- Ties a catamaran's two floats together aft and carries an instrument gantry; 10 a year.
- Datum: middle of the beam; x across the boat, y forward.
- Lies flat on both decks, on M6 threads at x ±292.5 and ±377.5, y 0. Moulding scatter shifts the two threads of a deck by 0.4 mm relative to each other.
- Two posts stand on it at x ±260, each 20 mm in x and 40 mm in y. Their feet have M5 threads at y ±10, 14 mm deep. The decks lie directly beneath.
- Users must be able to move M5-mounted instruments along rows at y ±10, above and below.
- Loads: 294 N at the middle when the boat is carried; 34 N m fore and aft from each post, resisted by two rails screwed on top at x ±115.
- Room in x: 960 mm. Fresh water and sun.

Movable instruments call for slots along the whole length, so the beam is sawn from 20 x 40 mm slot profile in 6063-T6 and anodised. It lies flat, with two slots above and two below at the required rows. At 800 mm it passes the outer deck screws by 22 mm.

Carried at the middle, it has each float's weight hanging midway between that deck's two screws, at x ±335, and sees 294 x 670 / 4 = 49 N m. Its modulus of about 1,240 mm³ keeps that to 40 MPa.

Deck holes are 7.5 mm for M6, which absorbs the moulding scatter. The post screws come from below and must not touch the decks. Counterbores 9 mm across and 6.1 mm deep cut back the slot's lips and sloping sides, so each head seats flat at the level of the slot's floor. End edges have a 0.3 mm chamfer, for hands.

CAD program (CadQuery, mm):

```python
"""Gantry beam."""

import cadquery as cq

HULL_X = 335
GRID, SLOT_W, LIP, CORE_D = 20, 6.2, 1.6, 4.2
BEAM_L = 800
BEAM_BOLTS = 85
BEAM_CHAMFER = 0.3  # on all edges of the beams' open ends
BEAM_HOLE_D = 7.5
POST_X = 260
POST_SCREW_BORE = (9, 6.1)  # counterbore under the beam
SIDES = (-1, 1)


def profile(cells, length):
    """Slot 6 profile, 20 high and cells x 20 wide, along x."""
    h = GRID / 2
    centres = [((k - (cells - 1) / 2) * GRID, 0) for k in range(cells)]
    side = [(SLOT_W / 2, h + 1), (SLOT_W / 2, h - LIP), (5.5, h - LIP), (5.5, 6.6), (2.8, 3.9)]
    end = cq.Workplane("YZ", origin=(-length / 2, 0, 0))
    slot = end.polyline(side + [(-x, y) for x, y in side[::-1]]).close().extrude(length)

    bar = cq.Workplane("XY").box(length, cells * GRID, GRID).edges("|X").fillet(1.5)
    places = [(y, a) for y, _ in centres for a in (0, 180)]
    places += [(centres[0][0], 90), (centres[-1][0], -90)]
    for y, a in places:
        bar = bar.cut(slot.rotate((0, 0, 0), (1, 0, 0), a).translate((0, y, 0)))
    if cells == 2:
        void = [(3, -8.2), (3, -5.9), (6.1, -2.8), (6.1, 2.8), (3, 5.9), (3, 8.2)]
        bar = bar.cut(end.polyline(void + [(-x, -y) for x, y in void]).close().extrude(length))
    bar = (
        bar.edges("|X")
        .filter(lambda e: abs(e.Center().y) < cells * h - 1.55 or abs(e.Center().z) < h - 1.55)
        .fillet(0.4)
    )
    return bar.cut(end.pushPoints(centres).circle(CORE_D / 2).extrude(length))


BEAM_HOLES = [(s * HULL_X + i * BEAM_BOLTS / 2, 0) for s in SIDES for i in SIDES]

beam = profile(2, BEAM_L).faces("<X or >X").edges().chamfer(BEAM_CHAMFER)
beam = beam.cut(
    cq.Workplane("XY").pushPoints(BEAM_HOLES).circle(BEAM_HOLE_D / 2).extrude(GRID, both=True)
)

post_feet = cq.Workplane("XY", origin=(0, 0, -GRID / 2)).rarray(2 * POST_X, GRID, 2, 2)
beam = beam.cut(post_feet.circle(2.75).extrude(GRID))
beam = beam.cut(
    cq.Workplane("XY", origin=(0, 0, -GRID / 2))
    .rarray(2 * POST_X, GRID, 2, 2)
    .circle(POST_SCREW_BORE[0] / 2)
    .extrude(POST_SCREW_BORE[1])
)

result = beam
```
